Robot wheels for college use need a rim that carries a soft, glued tyre, 9,000 a year. Distances are from the wheel's mid-plane, outward positive. The tyre's two beads are 4.5 mm wide, need seats 55 mm across and have their outer faces at ±27.9 mm; a foam ring of 50 mm bore sits between them. The drive is a 12 mm hexagon that comes from the inner side and ends at +5 mm. An M4 x 12 screw with an 8 mm head and 1.7 mm of washers, 9 mm across, comes from the outer side and must reach 7 mm into the hexagon. The wheel carries up to 48 N and 0.49 N·m. It should look finished from outside and stand dust and grit.

ABS moulds well in thin walls and takes chrome, which gives the finished look. The bead seats are masked in plating, because the tyre is glued there.

The barrel drops to 50 mm between the seats for the foam, and its flanges are 62 mm across and 60 mm apart over all. This undercut needs two slides. The bore tapers, so the wall goes from about 2.2 mm at the face to 1.4 mm at the open end.

The hexagonal socket runs from −1 to +5 mm, so the wheel's load passes through the drive and hardly tilts it. It is 12.2 mm across flats for easy fitting. A 3 mm floor lets the screw reach 12 − 1.7 − 3 = 7.3 mm into the hexagon; its head lies in a 13 mm well.

Six 7 mm spokes join the hub to the barrel. Each has a rib 1.2 mm thick and 10 mm deep behind it, which stiffens the face without thick plastic. Ridges and a ring of small studs are decoration.

The part in build123d (millimetres):

```python
"""Rim. A drop-centre barrel with a shallow face of six ridged spokes inside a ring of dummy bolt heads."""

from math import radians, tan
from build123d import *

DRAFT = 1
ROOT_R = 0.8  # in the inside corners of mouldings
HEX_AF = 12  # the 12 mm wheel hexagon of model trucks
HEX_PLAY = 0.2
RIM_D = 62
RIM_W = 60
RIM_WALL = 2
BEAD_D = 55  # the 2.2 inch bead seat of model trucks
WELL_D = 50
WELL_Z = 22.5
RIM_TAPER = 0.6  # the barrel is this much thinner at its open end
DISC_Z = 24.5
STUD_RING = 21  # inner radius
FACE_RING = 1.2  # wide; it joins the spokes' ridges
STUDS = (18, 2.2, 1.6)  # count, diameter, height
SPOKES = 6
SPOKE_W = 7
SPOKE_RIDGE = (1.4, 1.5)  # wide, high
SPOKE_RIB = (1.2, 10)  # thick, deep
HUB_D = 18
HUB_PROUD = 2
HUB_WELL = 13
HUB_Z = (-1, 5, 8)  # mouth and floor of the hexagon, seat of the screw
M4_CLEAR = 4.3
UP = (Align.CENTER, Align.CENTER, Align.MIN)


def drafted(length):
    return length * tan(radians(DRAFT))


lip, edge, seat, well = RIM_D / 2, RIM_W / 2, BEAD_D / 2, WELL_D / 2
bore, back = well - RIM_WALL + RIM_TAPER, DISC_Z - RIM_WALL
with BuildPart() as rim:
    with BuildSketch(Plane.XZ) as section:
        outer = [(well, WELL_Z - 1), (seat, WELL_Z + 0.5), (seat, edge - RIM_WALL - 0.1), (lip, edge - RIM_WALL + 0.1), (lip, edge), (lip - 1.5, edge), (lip - 2, edge - 0.6),
                 (seat - 1.2, edge - 1.2), (seat - RIM_WALL + 0.2, edge - 2), (seat - RIM_WALL, DISC_Z)]
        Polygon(*outer, (STUD_RING, DISC_Z), (STUD_RING, back), (bore - drafted(2 * back), back), (bore, -back), *[(r, -z) for r, z in outer[::-1]], align=None)
        fillet(section.vertices().group_by(Axis.X)[-1], 0.6)
        fillet(section.vertices().filter_by(lambda v: STUD_RING + 0.1 < v.X < seat - 1.9 and abs(v.Y) < DISC_Z + 0.1), ROOT_R)
    revolve(axis=Axis.Z)
    with BuildSketch(Plane.XY.offset(back)):
        with PolarLocations(STUD_RING / 2, SPOKES):
            Rectangle(STUD_RING + 1, SPOKE_W)
    extrude(amount=RIM_WALL)
    with BuildSketch(Plane.XY.offset(DISC_Z)):
        with PolarLocations((HUB_D / 2 - 1.5 + STUD_RING) / 2, SPOKES):
            with GridLocations(1, SPOKE_W - SPOKE_RIDGE[0], 1, 2):
                Rectangle(STUD_RING - HUB_D / 2 + 1.5, SPOKE_RIDGE[0])
    extrude(amount=SPOKE_RIDGE[1])
    with BuildSketch(Plane.XZ):
        ring, crest = STUD_RING - FACE_RING, DISC_Z + SPOKE_RIDGE[1]
        Polygon((ring, back), (STUD_RING, back), (STUD_RING, crest), (ring + drafted(crest - back), crest), align=None)
    revolve(axis=Axis.Z)
    with Locations((0, 0, DISC_Z)):
        with PolarLocations((STUD_RING + seat - RIM_WALL) / 2, STUDS[0]):
            Cone(STUDS[1] / 2, STUDS[1] / 2 - 0.2, STUDS[2], align=UP)
    with BuildSketch(Plane.XY.offset(back)):
        with PolarLocations((HUB_D / 2 - 1 + bore) / 2, SPOKES):
            Rectangle(bore + 2.4 - HUB_D / 2, SPOKE_RIB[0])
    extrude(amount=-SPOKE_RIB[1], taper=DRAFT)
    with BuildSketch(Plane.XZ):
        Polygon((0, HUB_Z[0]), (HUB_D / 2 - drafted(back - HUB_Z[0]), HUB_Z[0]), (HUB_D / 2, back), (HUB_D / 2, DISC_Z), (HUB_D / 2 - 0.5, DISC_Z + HUB_PROUD), (0, DISC_Z + HUB_PROUD), align=None)
    revolve(axis=Axis.Z)
    with BuildSketch(Plane.XZ) as screw_well:
        Polygon((0, HUB_Z[2]), (HUB_WELL / 2, HUB_Z[2]), (HUB_WELL / 2 + drafted(edge - HUB_Z[2]), edge), (0, edge), align=None)
        fillet(screw_well.vertices().sort_by(Axis.X)[-2], ROOT_R)
    revolve(axis=Axis.Z, mode=Mode.SUBTRACT)
    Cylinder(M4_CLEAR / 2, RIM_W, mode=Mode.SUBTRACT)
    with BuildSketch(Plane.XY.offset(HUB_Z[1])):
        RegularPolygon((HEX_AF + HEX_PLAY) / 2, 6, major_radius=False)
    extrude(amount=HUB_Z[0] - HUB_Z[1], taper=-DRAFT / 2, mode=Mode.SUBTRACT)

result = rim.part
```
